- Upright cross wall of a low load carrier that keeps wheel dirt out of the two electrics bays, which lie outside the beams. 40 a year.
- Datum: centre line and lower edge. The deck rests 200 mm up; the side covers leave 1,394 mm across.
- Two beams, 100 × 200, weld to one face, centred at ±240.
- Two motors, fitted from below, pass through it. Each fills 14 to 138 mm from the centre line, up to 123 mm high at full travel.
- A cable conduit of 25 mm passes at centre, 157 mm up.
- Two feet, 140 wide and 15 thick, sit flush with the lower edge at ±535. From their middles: M10 × 50 screws at ±48, 8 mm dowels at ±22.
- Covers take M6 screws from below at ±622 and ±660.
- Load: 12.5 kN upward at ±497, held down by the beams.

All the screws come from below, so the plate has to be thick enough to tap in its edge. At 20 mm, an M10 thread keeps 5 mm of steel on each side. It is S355, laser-cut to 1,382 × 200 mm, with the edge holes drilled and tapped afterwards.

The motors come in from below, so their opening is an arch: 320 wide and 128 high, with 5 mm left above them at full travel. That leaves a strip 72 mm high, pierced by the cable hole, as the weakest section. It carries 12.5 kN × (497 - 240) mm = 3.2 kN m, or about 230 MPa against a yield of 345 at this thickness.

Two notches, 146 × 15 mm, let the feet lie flush with 3 mm of play at each side. The M10 threads are 38 mm deep, because the screws reach 35 mm past the feet.

The steel alone would let dirt into the electrics bays: it leaves 6 mm open between each end and its side cover, and 3 mm at each side of a foot. So before the covers go on, each end gets a glued strip of closed-cell foam, 20 mm wide and 8 mm thick, which the cover presses to 6 mm, and the gaps beside the feet are filled with sealing putty. The putty is renewed whenever a foot has been off.

The part in build123d (millimetres):

```python
"""Bulkhead. It shuts the electrics bays off from the wheels, with a foam strip on each end and putty beside the feet."""

from build123d import *

CLEARANCE = 95  # floor to skins
SKIN_T = 3
FRAME_Z, FRAME_H, FRAME_Y = CLEARANCE + SKIN_T, 200, 691
PLATE_T = 20
MOTOR_ARCH = (320, 128)
SKIN_SCREW_Y, TRAY_SCREW_Y = 660, 622
SMALL_CONDUIT_HOLE = 25
POWER_Z = 255
PILLAR_AT = 565
FOOT_T, FOOT_IN, FOOT_OUT = 15, 100, 40  # it reaches so far either side of the pillar
FOOT_W = FOOT_IN + FOOT_OUT
FOOT_AT = PILLAR_AT + (FOOT_OUT - FOOT_IN) / 2
FOOT_SCREWS, FOOT_TAP, FOOT_DOWELS, FOOT_DOWEL_D, FOOT_NOTCH = (-48, 48), 38, (-22, 22), 8, FOOT_W + 6
PITCH = {3: 0.5, 4: 0.7, 5: 0.8, 6: 1, 8: 1.25, 10: 1.5, 12: 1.75, 16: 2, 24: 3}
TAP_DRILL = {3: 2.5, 4: 3.3, 5: 4.2, 6: 5, 8: 6.8, 10: 8.5, 12: 10.2, 16: 14, 24: 21}
PRESS = 0.03
EDGE_TAP = 2  # thread depth in the edges of the frame's plates, in diameters
TOP = (Align.CENTER, Align.CENTER, Align.MAX)


def bore(d, depth):
    Cylinder(d / 2, depth, align=TOP, mode=Mode.SUBTRACT)


def tapped(m, depth):
    """A blind thread, drilled three pitches deeper."""
    bore(m, depth)
    bore(TAP_DRILL[m], depth + 3 * PITCH[m])


FOOT_TAPS = [(s * FOOT_AT + y, FOOT_T, 10, FOOT_TAP) for s in (-1, 1) for y in FOOT_SCREWS]  # across, height, thread, depth
BULKHEAD_TAPS = FOOT_TAPS + [(s * y, 0, 6, EDGE_TAP * 6) for s in (-1, 1) for y in (TRAY_SCREW_Y, SKIN_SCREW_Y)]
WALL_DOWELS, DOWEL_DEPTH = [s * FOOT_AT + y for s in (-1, 1) for y in FOOT_DOWELS], 17


def edge_holes(taps):
    for x, y, m, depth in taps:
        with Locations(Plane((x, y, PLATE_T / 2), z_dir=(0, -1, 0))):
            tapped(m, depth)
    with Locations(*[Plane((x, FOOT_T, PLATE_T / 2), z_dir=(0, -1, 0)) for x in WALL_DOWELS]):
        bore(FOOT_DOWEL_D - PRESS, DOWEL_DEPTH)


def foot_notches():
    with Locations((-FOOT_AT, 0), (FOOT_AT, 0)):
        RectangleRounded(FOOT_NOTCH, 2 * FOOT_T, 1, mode=Mode.SUBTRACT)


with BuildPart() as plate:
    with BuildSketch():
        Rectangle(2 * FRAME_Y, FRAME_H, align=(Align.CENTER, Align.MIN))
        RectangleRounded(MOTOR_ARCH[0], 2 * MOTOR_ARCH[1], 15, mode=Mode.SUBTRACT)
        with Locations((0, POWER_Z - FRAME_Z)):
            Circle(SMALL_CONDUIT_HOLE / 2, mode=Mode.SUBTRACT)
        foot_notches()
    extrude(amount=PLATE_T)
    edge_holes(BULKHEAD_TAPS)

result = plate.part
```
